A toy car's wheel axle is turned by a motor-driven worm; this part takes the drive from worm to axle at 32:1.

- **Worm:** PA6, one right-hand start, module 0.5, pressure angle 20°, pitch diameter 5 mm. Its vertical axis is 10.55 mm from the axle's.
- **Axle (datum: the plane of the worm's axis, square to the axle):** 2 mm steel, knurled from −2.5 to +2.5 mm. A 3.6 mm collar faces the datum at +6.7 mm, with a 0.2 mm fillet at its root. A bearing begins at −7.7 mm.
- **Above:** a circuit board 8.7 mm over the axle, with a slot 3 mm wide along the car.
- **Below:** the floor, 13.5 mm under the axle.
- **Torque:** 23 mN·m at motor stall; 0.2 N·m when a child twists the wheel.
- **Conditions:** 109 rpm, dry, indoors.
- **Quantity:** 40,000 a year.

One worm start and 32:1 give 32 teeth, so the pitch diameter is 16 mm and the outside 17 mm. That leaves 0.2 mm under the board. The tooth ends are chamfered until the tips are 2.2 mm wide, which keeps them off the edges of the 3 mm slot.

The child's twist decides the face width. The tooth force is 0.2 N·m / 8 mm = 25 N, and a 4 mm face sees about 34 MPa, half of acetal's yield. Acetal also runs well dry against PA6.

Straight teeth come out of a simple mould. They touch the worm over a small patch, which is acceptable for a toy's duty.

The hub is 13.4 mm long, so pressing it against the collar puts the teeth on the worm. Both ends are alike, so it cannot go on the wrong way round. The bore grips only over the middle 5 mm. Beyond that it is relieved, and its mouth clears the fillet at the collar. A 1.6 mm web keeps the section thin.

CAD program (FreeCAD, mm):

```python
"""Gear. The same at both ends. The chamfers keep the teeth's tips off the edges of the slot."""

import math
import FreeCAD as App
import Part
from FreeCAD import Vector

DRAFT = 0.6  # of moulded walls
MODULE = 0.5
PRESSURE_ANGLE = 20
BACKLASH = 0.05  # off the worm's thread, and off the gear's teeth
GEAR_TEETH, GEAR_FACE, TOOTH_CHAMFER = 32, 4, 0.9
GEAR_WEB, GEAR_RIM_BORE, GEAR_HUB_D = 1.6, 11.8, 5.6
GEAR_SEAT, GEAR_RELIEF_D = 5, 2.3  # the bore grips over GEAR_SEAT, and is relieved from there to both ends
SHAFT_D = 2  # axles and motor shafts
PRESS_BORE = SHAFT_D - 0.03
LEAD_IN = 0.3
TOOTH_ROOT_R, MOULD_R = 0.12, 0.4  # at the roots of teeth, and in moulded corners
MOTOR_Y = 24
SLEEVE_PITCH = 22.4  # the two sleeves of an axle, evenly about its gear
SLEEVE_L = 7
COLLAR_L = 0.8
END_PLAY = 0.2  # at each end of the outer sleeve, between collar and wheel hub
OUTER_Y = MOTOR_Y + SLEEVE_PITCH / 2
COLLAR_Y = OUTER_Y - SLEEVE_L / 2 - END_PLAY
GEAR_HUB_L = 2 * (COLLAR_Y - COLLAR_L - MOTOR_Y)  # pressed home on the collar, the gear faces the worm


def slope(degrees):
    return math.tan(math.radians(degrees))


def polar(r, degrees):
    return Vector(r * math.cos(math.radians(degrees)), r * math.sin(math.radians(degrees)), 0)


def on_side(at, side):
    return Vector(at[0], 0, side * at[1])


def toothed_bar(teeth, length):
    """Involute teeth; one is centred on +x."""
    pitch = MODULE * teeth / 2
    base, tip, root = pitch * math.cos(math.radians(PRESSURE_ANGLE)), pitch + MODULE, pitch - 1.25 * MODULE
    involute = lambda r: math.tan(math.acos(base / r)) - math.acos(base / r)
    half = lambda r: math.degrees((math.pi * MODULE / 2 - BACKLASH) / (2 * pitch) + involute(pitch) - involute(r))
    foot = max(base, root + 2 * TOOTH_ROOT_R)
    flank = (foot, (foot + tip) / 2, tip)
    outline = []
    for k in range(teeth):
        a = 360 * k / teeth
        rise = [polar(r, a - half(r)) for r in flank]
        fall = [polar(r, a + half(r)) for r in reversed(flank)]
        start, stop = polar(root, a - half(foot)), polar(root, a + half(foot))
        outline += [
            Part.LineSegment(start, rise[0]),
            Part.Arc(*rise),
            Part.LineSegment(rise[-1], fall[0]),
            Part.Arc(*fall),
            Part.LineSegment(fall[-1], stop),
            Part.LineSegment(stop, polar(root, a + 360 / teeth - half(foot))),
        ]
    profile = Part.Face(Part.Wire([c.toShape() for c in outline]))
    bar = profile.translated(Vector(0, 0, -length / 2)).extrude(Vector(0, 0, length))
    roots = [e for e in bar.Edges
             if e.Length > length - 0.01 and math.hypot(e.CenterOfMass.x, e.CenterOfMass.y) < root + 0.01]
    return bar.makeFillet(TOOTH_ROOT_R, roots)


teeth, lean = toothed_bar(GEAR_TEETH, 2 * GEAR_HUB_L), slope(DRAFT)
bore, relief, hub, rim = PRESS_BORE / 2, GEAR_RELIEF_D / 2, GEAR_HUB_D / 2, GEAR_RIM_BORE / 2
web, face, end = GEAR_WEB / 2, GEAR_FACE / 2, GEAR_HUB_L / 2
land = MODULE * (GEAR_TEETH + 2) / 2 - TOOTH_CHAMFER
mouth = relief + lean * (end - GEAR_SEAT / 2)
half = [(bore, GEAR_SEAT / 2), (relief, GEAR_SEAT / 2 + 2 * LEAD_IN), (mouth, end - LEAD_IN), (mouth + LEAD_IN / 2, end),
        (hub - lean * (end - web), end), (hub, web), (rim, web), (rim + lean * (face - web), face), (land, face)]
points = [on_side(p, -1) for p in half] + [Vector(land + face, 0, 0)] + [on_side(p, 1) for p in half[::-1]]
section = Part.Face(Part.makePolygon(points + points[:1]))
gear = section.revolve(Vector(0, 0, 0), Vector(0, 0, 1), 360)
corners = [e for e in gear.Edges
           if isinstance(e.Curve, Part.Circle) and abs(abs(e.CenterOfMass.z) - web) < 0.01]
gear = gear.makeFillet(MOULD_R, corners)
gear.rotate(Vector(0, 0, 0), Vector(0, 0, 1), 180 / GEAR_TEETH)  # the seam lies between two teeth
gear = gear.common(teeth)

result = gear
Part.show(result)
```
